A servo rotor needs metal at both ends that can be cut away to balance it. Please design that end piece; with two per motor we need 40,000 a year.

It sits on a shaft seat of 18.025 mm, flat against the end of an iron core. The core is 28.9 mm across, and its magnets reach 35 mm. A glass band will be wound over magnets and end pieces alike, so it needs an even surface at that diameter. At the front, a fixed bearing boss stands 3.8 mm from the core's end.

The rotor turns at up to 5000 rpm and gets hot, to roughly 100 °C. The piece must not lead the magnets' field from one pole to the next.

The field rules out steel, which would bridge neighbouring poles at the magnets' ends. Brass is not magnetic, and it is dense, so a small cut removes useful mass: a 3 mm hole through 2 mm takes out 0.12 g.

The shape is a plain ring of 18 by 35 mm. Its rim is level with the magnets, so the glass band runs over it without a step. At 2 mm thick it weighs about 12 g and leaves 1.8 mm to the bearing boss.

A flat ring is quickest to blank from strip. The bore is reamed afterwards, because a punched edge is too rough for a press fit. Brass grows more than the steel shaft when hot and loses part of its grip, so the ring is also bonded to the core.

The part in build123d (millimetres):

```python
"""Balance ring."""

from build123d import *

CORE_D = 28.9
CORE_BORE = 18
MAGNET_T = 3
GLUE_LINE = 0.05
ROTOR_D = CORE_D + 2 * (GLUE_LINE + MAGNET_T)
BALANCE_T = 2


def outline(corners, plane=Plane.XY):
    """A face through corners (x, y) or (x, y, radius)."""
    with BuildSketch(plane) as s:
        Polygon(*[c[:2] for c in corners], align=None)
        for x, y, radius in (c for c in corners if len(c) == 3):
            fillet(s.vertices().sort_by_distance((x, y, 0))[0], radius)
    face = s.sketch.face()
    return face if face.normal_at().dot(plane.z_dir) > 0 else -face


def section(corners):
    """A half section of corners (r, z), to be revolved."""
    return outline(corners, Plane.XZ)


def ring(r0, r1, z0, z1):
    return section([(r0, z0), (r1, z0), (r1, z1), (r0, z1)])


bore = CORE_BORE
d = ROTOR_D
length = BALANCE_T

with BuildPart() as p:
    revolve(ring(bore / 2, d / 2, 0, length), Axis.Z)

result = p.part
```
